Front, roof and rear wall of the cover over a rotary table's motor: 20 a year. Lengths start at the gear case's shoulder; heights are above the saddle, widths from the table's axis.

- The shoulder, to be continued flush, runs from 500 mm in front to 1,000 behind, from 40 to 360 high; the top falls from the axis to 290 at the front. Rear top corner R50. A 35 mm tongue supports the roof from inside, 2 mm below the outline.
- The turning platen sweeps over the first 155 mm, its underside at 390. Keep a 25 mm finger gap.
- The motor reaches 584 mm; 1,290 is free.
- Sockets stick out 20 mm past the rear wall, from 93 to 312 mm, 113 to 282 high. Their panel stands 2 mm inside the wall, from 35 to 375 mm, 85 to 315 high.
- M6 threads for the cover's screws: six in the tongue's top, 12 mm from the shoulder, every 175 mm from 35 to 910 behind the axis; two in the panel, at 363 mm, 140 and 260 high.

Floor, end plate and roof ribs are welded in; the ribs bear a man's step. The 70 kg cover hangs from two M8 eye bolts and slides off lengthwise. Coolant falls on it.

The hood continues the gear case's outline, so one 2 mm sheet of DC01, about 650 x 2,050 mm flat, makes front, slope, roof and rear wall. It is bent at eave and ridge and rolled at the rear corner. No seam lies in the roof, where the coolant lands. Paint follows welding.

The roof at 360 mm leaves 30 mm under the platen, and still 26.7 mm over button heads 3.3 mm high. Its length is 650 mm, because the closed cover must slide past the motor's end at 584 mm before it can be lifted away. Its far end then goes out to 1,234, within the 1,290 that are free; a hood of 930 mm would take 1,514, which is 224 mm too much. Over 60 mm are still left behind the motor. The cover weighs about 50 kg at this length, and the holes for the eye bolts, at 375 mm, lie over its centre of mass.

The designers of floor and ribs are asked to shorten the floor to 650 mm too, and to leave out its rib at 645 mm and the roof rib at 715. The roof's other two, at 255 and 485 mm, still bear the step, as the end plate stands only about 160 mm behind the last.

The sockets would block the rear wall as the cover slides. A notch 340 mm long, from 105 to 295 mm high, runs out at the open edge and lets them pass. The panel laps it by 20 mm above and below and 35 mm at the end, which gives a seal strip its place.

Six slots in the roof and two in the rear wall take M6 screws. They are 10 mm long, so the screws still find their threads if the welded sheet has moved a little. Two 10.5 mm holes locate weld nuts for the eye bolts.

The model, in CadQuery:

```python
"""Cover hood. x and y are the machine's y and z; z = 0 lies on the gear case's shoulder."""

from math import atan, tan
import cadquery as cq

CLEAR = {4: 4.5, 5: 5.5, 6: 6.6, 8: 9, 10: 11, 12: 13.5, 16: 17.5, 24: 26, 30: 33}  # ISO 273
TOP_Z = 600
PLATEN_T = 210
PLATEN_Z = TOP_Z - PLATEN_T
BASE_RIGHT = 1100
BASE_Y = 1000
CASE_T, COVER_L = 45, 650  # the closed cover must slide past the motor's end
COVER_X = BASE_RIGHT + CASE_T
COVER_Y, COVER_RIDGE_Y, COVER_Z, COVER_EAVE_Z = -500, 0, 40, 290
FINGER_GAP = 30  # the platen's corners sweep over the roof and its screws
COVER_TOP_Z = PLATEN_Z - FINGER_GAP
COVER_T, COVER_BACK_R = 2, 50
COVER_SCREWS_X, COVER_SCREWS_Y, COVER_SLOT_L = 12, range(35, 911, 175), 10  # x from the cover's edge; the slots lie across
COVER_EYES = [(1520, 40), (1520, 460)]  # for eye bolts, on both sides of the centre of mass
WELD_NUT_PILOT = (10.5, 0.9)
PANEL_Z = (85, 315)
PANEL_LAP = 20
PANEL_NUTS = [(1508, z) for z in (140, 260)]
NOTCH_L, NOTCH_Z = 340, (PANEL_Z[0] + PANEL_LAP, PANEL_Z[1] - PANEL_LAP)


def cover_block(inset=0):
    """The cover's section in y and z, set in by inset but for the open floor, over the cover's length."""
    slope = (COVER_TOP_Z - COVER_EAVE_Z) / (COVER_RIDGE_Y - COVER_Y)
    front, back, top = COVER_Y + inset, BASE_Y - inset, COVER_TOP_Z - inset
    ridge = COVER_RIDGE_Y + inset * tan(atan(slope) / 2)
    eave = top - slope * (ridge - front)
    r = 2 * COVER_T - inset
    body = (
        cq.Workplane("XY")
        .polyline([(front, COVER_Z), (back, COVER_Z), (back, top), (ridge, top), (front, eave)])
        .close()
        .extrude(COVER_L)
    )
    for u, v, radius in [(back, top, COVER_BACK_R - inset), (ridge, top, r), (front, eave, r)]:
        body = body.edges(cq.selectors.NearestToPointSelector((u, v, COVER_L / 2))).fillet(radius)
    return body


hood = cover_block().cut(cover_block(COVER_T))

# the notch lets it slide off past the sockets
notch = cq.Workplane("XY", origin=(BASE_Y - COVER_T, NOTCH_Z[0], 0)).box(
    COVER_T, NOTCH_Z[1] - NOTCH_Z[0], NOTCH_L, centered=False
)

roof = cq.Workplane("ZX", origin=(0, COVER_TOP_Z, 0))
roof_slots = (
    roof.pushPoints([(COVER_SCREWS_X, y) for y in COVER_SCREWS_Y])
    .slot2D(COVER_SLOT_L, CLEAR[6], 90)
    .extrude(-COVER_T)
)
bonding_slots = (
    cq.Workplane("YZ", origin=(BASE_Y, 0, 0))
    .pushPoints([(z, x - COVER_X) for x, z in PANEL_NUTS])
    .slot2D(COVER_SLOT_L, CLEAR[6])
    .extrude(-COVER_T)
)
eye_holes = (
    roof.pushPoints([(x - COVER_X, y) for x, y in COVER_EYES])
    .circle(WELD_NUT_PILOT[0] / 2)
    .extrude(-COVER_T)
)

result = hood.cut(notch).cut(roof_slots).cut(bonding_slots).cut(eye_holes)
```
